This is the body of a stud-mounted rectifier diode: it bolts to a heat sink, carries 85 A and 100 W from a soldered chip stack into the sink, and 300,000 are needed a year. Measured from the sink face, a 1/4-28 UNF-2A stud 10.72 to 11.51 mm long goes down through a 6.5 to 6.8 mm hole and takes a nut at 3.4 N m; above the face an 11/16 inch socket holds a hexagon 16.95 to 17.45 mm across flats. On the axis it carries a 9.4 × 0.5 mm disc, then a 9 × 0.3 mm chip whose edge must be covered with liquid silicone, and round these a steel ring of 13.2 mm bore, 17 mm outside and 0.8 mm thick is brazed at 680 °C for some 10 s, with a steel cap of 13.4 mm bore standing on the ring.

The stud needs strength and the seat needs conductivity. The nut pulls with 3.4 / (0.2 × 0.00635) = 2,680 N, or 125 MPa on the 21.5 mm² thread core and about 150 with the twist. Soft copper would stretch; CuCr1Zr should keep about 300 MPa of yield after the short braze.

Cut from hexagon bar, three quarters of the copper would be swarf, so I head it cold and roll the thread on a 5.68 mm blank. A 0.3 mm radius joins the neck to the seat.

The hexagon is 17.3 mm across flats and 2.4 mm thick. Above it a 13 mm boss centres the ring with 0.1 mm a side for braze, and the cap with 0.2 mm. Inside the boss, a 12 mm well dams the silicone; its rim stands 0.8 mm above the chip's top. A 9.5 mm nest, 0.3 mm deep, centres the disc, with 2.6 mm of copper below it. Seat and nest are turned after the braze.

The part in build123d (millimetres):

```python
"""Base."""

from build123d import *

THREAD_D, PITCH = 6.35, 25.4 / 28  # 1/4-28 UNF-2A, at its basic size
STUD_L, NECK_L, TIP_CHAMFER, ROOT_R = 11.2, 1.6, 0.6, 0.3  # DO-203AB stud
NECK_D = 5.68  # the blank that the thread is rolled on: plated, its pitch diameter lies within class 2A's 5.652 to 5.735
HEX_AF, HEX_H, CORNER_D = 17.3, 2.4, 19.4  # DO-203AB hexagon, for an 11/16 inch spanner
SEAT_D, SEAT_CHAMFER, TOP_CHAMFER = 16.8, 0.45, 0.65
BOSS_D, BOSS_Z, WELL_D, BOSS_CHAMFER = 13, 4.2, 12, 0.1  # centres ring and cap, and dams the silicone
FLOOR_Z, NEST_D, NEST_Z = 2.9, 9.5, 2.6  # the well's floor, and the nest in it that centres the lower disc
RING_D = 17

with BuildPart() as base:
    with BuildSketch(Plane.XZ) as section:
        Polygon((0, -STUD_L), (THREAD_D / 2 - TIP_CHAMFER, -STUD_L), (THREAD_D / 2, TIP_CHAMFER - STUD_L),
                (THREAD_D / 2, -NECK_L - PITCH / 4), (NECK_D / 2, -NECK_L), (NECK_D / 2, 0),
                (SEAT_D / 2, 0), (CORNER_D / 2, SEAT_CHAMFER), (CORNER_D / 2, HEX_H - TOP_CHAMFER), (RING_D / 2, HEX_H),
                (BOSS_D / 2, HEX_H), (BOSS_D / 2, BOSS_Z), (WELL_D / 2, BOSS_Z), (WELL_D / 2, FLOOR_Z),
                (NEST_D / 2, FLOOR_Z), (NEST_D / 2, NEST_Z), (0, NEST_Z), align=None)
        fillet(section.vertices().sort_by_distance((NECK_D / 2, 0))[0], ROOT_R)
        chamfer(section.vertices().group_by(Axis.Y)[-1], BOSS_CHAMFER)
    revolve(axis=Axis.Z)
    with BuildSketch():
        RegularPolygon(HEX_AF / 2, 6, major_radius=False)
    extrude(amount=STUD_L, both=True, mode=Mode.INTERSECT)

result = base.part
```
